Behind the wearer's pelvis, something must join the two hip brackets of a leg exoskeleton and keep them from twisting against each other. In a stride the hips push opposite ways, with up to 36 N m each in use and 93 N m when their brakes slip, about the side-to-side axis. It lies outside a formed plastic shell that is 371 mm wide there, with its back 112 mm behind the hip axis and corners of 47 mm radius. The shell has three 4.1 mm holes on its back, in the middle and 60 mm to each side, 15 mm below the hip axis. Each bracket has a 10 mm lug with four 6.6 mm holes, 13 mm before and behind the axis, level with it and 30 mm below. The hip drives' covers start 217 mm from the middle. Five are needed a year.

The stretch behind the back is a bar in torsion, and that sets the section. In 50 x 8 mm, 93 N m gives 93,000 / (0.30 x 50 x 8²) = 97 MPa of shear, where 6061-T6 yields near 160. At 6 mm thick it would be 168 MPa. At 36 N m the back stretch twists about 3 degrees.

I have the strip laser-cut and bent to a U with 47 mm inside radii. They follow the shell's corners, and at almost six thicknesses the hard temper takes them cold. The inside is 371.6 mm wide, just clear of the shell.

The holes are made after bending, in a jig, so that the bends' error doesn't move them. Each end has four M6 threads through the full 8 mm, and no nuts are needed against the shell. Three plain 4.1 mm holes at the back take rivets that only keep the band in place.

The part in build123d (millimetres):

```python
"""Pelvic band. A bent bar whose holes are drilled and tapped afterwards.
Heights (z) are from the floor; the hip axis runs along x at y = 0, z = 1050."""

import math
from build123d import *

LEFT, RIGHT = 1, -1  # the wearer faces -y; his left is +x
SIDES = {LEFT: "left", RIGHT: "right"}


def polar(radius, angle, x=0):
    return x + radius * math.cos(math.radians(angle)), radius * math.sin(math.radians(angle))


SHELL_T = 3
PELVIS = (182, 1075)
BACK_Y = 109
BACK_R = 44
SIDE_BLOCK_HALF = 22
BAND_Z, BAND_W, BAND_T, BAND_RIVETS = 1035, 50, 8, (-60, 0, 60)  # rear pelvic band: opposed hips at 36 N m twist it 3.5 degrees at 40 MPa, the brakes' 93 N m at 100 MPa
BAND_BOLTS = [(y, BAND_Z + dz) for y in (-13, 13) for dz in (-15, 15)]
FORM_PLAY = 0.4  # over the side of a formed shell that didn't lie on the tool
BAND_X, BAND_Y = PELVIS[0] + SHELL_T + 2 * FORM_PLAY, BACK_Y + SHELL_T + FORM_PLAY
ON = (Align.CENTER, Align.CENTER, Align.MIN)


def outline(corners, plane=Plane.XY):
    """A sketch through corners (x, y) or (x, y, radius)."""
    if sum(a[0] * b[1] - a[1] * b[0] for a, b in zip(corners, [*corners[1:], corners[0]])) < 0:
        corners = corners[::-1]
    with BuildSketch(plane) as sketch:
        Polygon(*(c[:2] for c in corners), align=None)
        for x, y, radius in (c for c in corners if len(c) > 2 and c[2]):
            fillet(sketch.vertices().sort_by_distance((x, y, 0))[0], radius)
    return sketch.sketch


def holes(spots, d, z0, z1):
    with Locations(*((x, y, min(z0, z1)) for x, y in spots)):
        Cylinder(d / 2, abs(z1 - z0), align=ON, mode=Mode.SUBTRACT)


def cross_hole(at, along, d, depth):
    with Locations(Plane(at, z_dir=along)):
        Cylinder(d / 2, depth, align=ON, mode=Mode.SUBTRACT)


class Strip:
    """A blank that is bent along a path: sheet metal, hot plastic, foam or webbing.
    path: the corners of its underside's middle line, in one plane; up: the way its thickness goes at the start; radius: inside, one for all bends or one each.
    The flat blank runs along x from 0 to length. Give it a shape with cut()."""

    def __init__(self, path, up, thickness, radius, k=0.5):
        path, self.thickness, self.k, self.bends = [Vector(p) for p in path], thickness, k, []
        radii = radius if isinstance(radius, tuple) else [radius] * (len(path) - 2)
        self.start = Plane(path[0], x_dir=path[1] - path[0], z_dir=up)
        self.places = [self.start.location]  # where the flat lies for each straight stretch
        for corner, after, r in zip(path[1:], path[2:], radii):
            out = self.local(after) - self.local(corner)
            angle = math.atan2(out.Z, out.X)
            self.fold(self.local(corner).X - (r + thickness * (angle > 0)) * math.tan(abs(angle) / 2), math.degrees(angle), 0, r)
        self.length = self.local(path[-1]).X

    @classmethod
    def draped(cls, start, heading, up, thickness, folds, length):
        """A soft strap as it hangs. folds: the straight length before each, its angle, its skew across the strap, and its radius."""
        strip, x = cls([start, Vector(start) + Vector(heading)], up, thickness, 0), 0
        for straight, angle, skew, radius in folds:
            x = strip.fold(x + straight, angle, skew, radius)
        strip.length = length
        return strip

    def fold(self, x, angle, skew, radius):
        """Adds a bend that begins at x on the middle line, and gives the x at which it ends."""
        across, allowance = Vector(polar(1, skew)), math.radians(abs(angle)) * (radius + self.k * self.thickness)
        self.bends.append(dict(start=Vector(x, 0, 0), across=across, along=Vector(-across.Y, across.X, 0), allowance=allowance, angle=angle, radius=radius))
        self.places.append(self.places[-1] * self.curl(self.bends[-1], 1))
        return x + allowance / across.X

    def onto(self, point, up, radius):
        """Adds the bend that lays the underside in the plane through point, with the thickness toward up."""
        at = self.local(point)
        normal = (self.local(Vector(point) + Vector(up)) - at).normalized()
        across = Vector(normal.X, normal.Y).normalized() * math.copysign(1, normal.X)
        angle = math.atan2(-normal.dot(across), normal.Z)
        lead = (radius + self.thickness * (angle > 0)) * math.tan(abs(angle) / 2) / across.X
        return self.fold(normal.dot(at) / normal.X - lead, math.degrees(angle), math.degrees(math.asin(across.Y)), radius)

    def local(self, point, stretch=-1):
        return (self.places[stretch].inverse() * Pos(point)).position

    def hinge(self, bend):
        return Axis(bend["start"] + Vector(0, 0, bend["radius"] + self.thickness if bend["angle"] > 0 else -bend["radius"]), bend["along"])

    def curl(self, bend, share):
        axis = self.hinge(bend)
        return Pos(axis.position) * Location((0, 0, 0), tuple(axis.direction), -bend["angle"] * share) * Pos(-axis.position - bend["across"] * bend["allowance"] * share)

    def flat(self, point, stretch):
        """Where a point of a straight stretch lies on the blank."""
        return tuple(self.local(Vector(point), stretch))[:2]

    def cut(self, shape, holes=(), windows=()):
        """shape: a width, or corners of the blank; holes: (point, stretch, diameter); windows: (point, stretch, length, width)."""
        if not isinstance(shape, list):
            shape = [(0, -shape / 2, 3), (self.length, -shape / 2, 3), (self.length, shape / 2, 3), (0, shape / 2, 3)]
        self.corners, self.holes, self.windows = shape, [(*self.flat(p, n), d) for p, n, d in holes], [(*self.flat(p, n), a, b) for p, n, a, b in windows]
        return self

    def blank(self):
        edge = outline(self.corners)
        with BuildSketch() as blank:
            add(edge)
            for x, y, d in self.holes:
                with Locations((x, y)):
                    Circle(d / 2, mode=Mode.SUBTRACT)
            for x, y, length, width in self.windows:
                with Locations((x, y)):
                    Rectangle(length, width, mode=Mode.SUBTRACT)
        return blank.face()

    def chord(self, blank, bend, share):
        """The ends of the line across the blank, so far through a bend."""
        middle = bend["start"] + bend["across"] * bend["allowance"] * share
        line = blank.intersect(Edge.make_line(middle - bend["along"] * 600, middle + bend["along"] * 600))
        ends = sorted((Vector(v) for v in line.vertices()), key=bend["along"].dot)
        return ends[0], ends[-1]

    def section(self, blank, bend, share):
        a, b = self.chord(blank, bend, share)
        rise = Vector(0, 0, self.thickness)
        return self.curl(bend, share) * Face(Wire.make_polygon([a, b, b + rise, a + rise]))

    def bent(self):
        blank, stretches, zones = self.blank(), [], []
        for before, after, place in zip([None, *self.bends], [*self.bends, None], self.places):
            face = blank
            if before:
                face = face.split(Plane(before["start"] + before["across"] * before["allowance"], z_dir=before["across"]), Keep.TOP)
            if after:
                face = face.split(Plane(after["start"], z_dir=after["across"]), Keep.BOTTOM)
                steps = max(4, round(abs(after["angle"]) / 12))
                zones.append((after, place, [place * self.section(blank, after, n / steps) for n in range(steps + 1)]))
            stretches.append(place * face)
        with BuildPart() as strip:
            for face, place in zip(stretches, self.places):
                extrude(face, self.thickness, dir=Plane(place).z_dir)
            for bend, place, sections in zones:
                if abs(bend["across"].Y) < 1e-6 and max(s.area for s in sections) - min(s.area for s in sections) < 1e-4:
                    axis = self.hinge(bend).located(place)
                    revolve(sections[0], axis.reverse() if bend["angle"] > 0 else axis, abs(bend["angle"]))
                else:
                    loft(sections)
        return strip.part


def pelvic_band():
    path = [(BAND_X, -SIDE_BLOCK_HALF, BAND_Z), (BAND_X, BAND_Y, BAND_Z), (-BAND_X, BAND_Y, BAND_Z), (-BAND_X, -SIDE_BLOCK_HALF, BAND_Z)]
    strip = Strip(path, (1, 0, 0), BAND_T, BACK_R + SHELL_T)
    strip.drilled = [((s * BAND_X, y, z), (s, 0, 0), 6, True) for s in SIDES for y, z in BAND_BOLTS] + [((x, BAND_Y, BAND_Z), (0, 1, 0), 4.1, False) for x in BAND_RIVETS]
    return strip.cut(BAND_W)


strip = pelvic_band()

bar = strip.bent()
with BuildPart() as drilled:
    add(bar)
    for at, along, d, _ in strip.drilled:
        cross_hole(at, along, d, strip.thickness)

result = drilled.part
```
